- Holds an upright plate of air valves beside the rear panel of a robot's pedestal.
- Datum: the panel's outer face, its vertical middle line, and the lower of two M4 panel screws as height 0.
- The panel screws sit 51 mm right of the middle line, at heights 0 and 90 mm. They also hold the panel.
- The valve plate stands square to the panel, with its back face 74 mm right of the middle line. Its two M4 screws are 28 mm behind the panel's face, at heights 0 and 45 mm, with nuts.
- A connector flange on the panel reaches 43 mm right of the middle line, between heights 55 and 93 mm. Keep off it.
- Plate, valves and hoses weigh about 1 kg, centred some 25 mm outside the plate's back face.
- Dry hall; 500 a year.

Two faces at right angles, each with two screws: a single bend in sheet does it. I take 3 mm DC01, laser cut with its holes, bent once and zinc plated.

The foot runs from the plate's back face, at 74 mm, in to 45 mm. That makes it 29 mm wide, leaves 6 mm from screw centre to edge, and stays 2 mm off the connector flange. The leg is 36 mm long, 8 mm past the plate's screws, with open room behind it for the nuts. The bracket is 110 mm high, 10 mm beyond the outer screws at each end.

Strength is no issue. Even if the 10 N pulled straight back, 48 mm outside the panel screws, it would give 0.48 N m, and the 110 × 3 mm section would see 3 MPa. The thickness is there for stiffness when someone pulls a hose. The inside bend radius equals the sheet.

The model, in CadQuery:

```python
"""Air bracket.

x = 0 is the panel's outer face, and x points into the pedestal. y = 0 is the valve plate's back face,
and y points to the panel's middle line. z points up, and the lower panel screw is at z = 236.
HOUSING_X, AIR_Y and the two lists of bolts are measured from the pedestal's axis and foot.
"""

import cadquery as cq

CLEAR = {3: 3.4, 4: 4.5, 5: 5.5, 6: 6.6, 8: 9, 10: 11}


def pairs(*points):
    """Each point and its mirror image across the middle plane."""
    return [(x, side * y) for x, y in points for side in (1, -1)]


SHEET = 3
HOUSING_X = -95
PANEL_BOLTS = pairs((236, 51), (326, 51))
AIR_Y, BRACKET_Z, BRACKET_FOOT, BRACKET_LEG = -74, (226, 336), 29, 36
BRACKET_X = HOUSING_X - SHEET
AIR_BOLTS = [(-126, 236), (-126, 281)]

BRACKET_HOLES = (
    cq.Workplane("YZ", origin=(-SHEET, 0, 0))
    .pushPoints([(y - AIR_Y, z) for z, y in PANEL_BOLTS if y < 0])
    .circle(CLEAR[4] / 2)
    .extrude(SHEET)
)
BRACKET_LEG_HOLES = (
    cq.Workplane("XZ", origin=(0, SHEET, 0))
    .pushPoints([(x - BRACKET_X, z) for x, z in AIR_BOLTS])
    .circle(CLEAR[4] / 2)
    .extrude(SHEET)
)

middle_z = sum(BRACKET_Z) / 2
bracket = (
    cq.Workplane("XY", origin=(0, 0, BRACKET_Z[0]))
    .polyline([(0, 0), (0, BRACKET_FOOT), (-SHEET, BRACKET_FOOT), (-SHEET, SHEET), (-BRACKET_LEG, SHEET), (-BRACKET_LEG, 0)])
    .close()
    .extrude(BRACKET_Z[1] - BRACKET_Z[0])
    .edges(cq.selectors.NearestToPointSelector((-SHEET, SHEET, middle_z)))
    .fillet(SHEET)
    .edges(cq.selectors.NearestToPointSelector((0, 0, middle_z)))
    .fillet(2 * SHEET)
    .cut(BRACKET_HOLES)
    .cut(BRACKET_LEG_HOLES)
)

result = bracket
```
